Tools slide about and rattle in steel drawers when the van moves, and they chip the paint. Put something on the floor of each drawer to stop that.

Inside, the floor measures 444 mm from side to side and 229.6 from front to back. The drawer's side walls have hems at the top, which narrow the way in to 440.8. Walls are 50 high outside over a 0.8 floor, and tools 40 tall must still fit below the rim. A drawer carries up to 8 kg.

Users will want to take it out to shake off swarf. Oil and damp are normal. Three drawers a chest makes 75,000 a year.

A loose foam mat is enough: it grips the tools, deadens the noise and lifts out for cleaning without any fastening. Plain "foam" is not enough to order by, though: an open-cell one soaks up oil and water and holds them against the floor. So I specify closed-cell nitrile/PVC foam, which resists oil and wipes clean. It is cut from sheet on a steel-rule die, which is a cheap tool and quick at 75,000 a year.

I make it 2 mm thick. The drawer then keeps 50 − 0.8 − 2 = 47 mm below its rim, against the 40 that the tools need.

The mat measures 441.6 x 227.2, which leaves 1.2 mm on every side. That absorbs the scatter of cut foam, so the edges don't ride up the walls. It is a shade wider than the opening between the hems, but foam bends enough to pass. Its corners have a 5 mm radius, which keeps them out of the drawer's corners and is easy to bend into a cutting rule.

The part in OpenSCAD (millimetres):

```openscad
// Liner.

$fn = 96;

T_FITTING = 1.2;
PULL_D = 17;
FRONT_Y = PULL_D - T_FITTING;
DRAWER_BACK = 247;
LINER = 2;
SLIDE_W = 13.2;
CARRIER_X = 236;
DRAWER_X = CARRIER_X - SLIDE_W;

// mat of closed-cell nitrile/PVC foam, which doesn't soak up oil or water
translate([0, (FRONT_Y + DRAWER_BACK) / 2, 0])
    linear_extrude(LINER)
        offset(r = 5)
            offset(delta = -5)
                square([2 * (DRAWER_X - 2), DRAWER_BACK - FRONT_Y - 4], center = true);
```
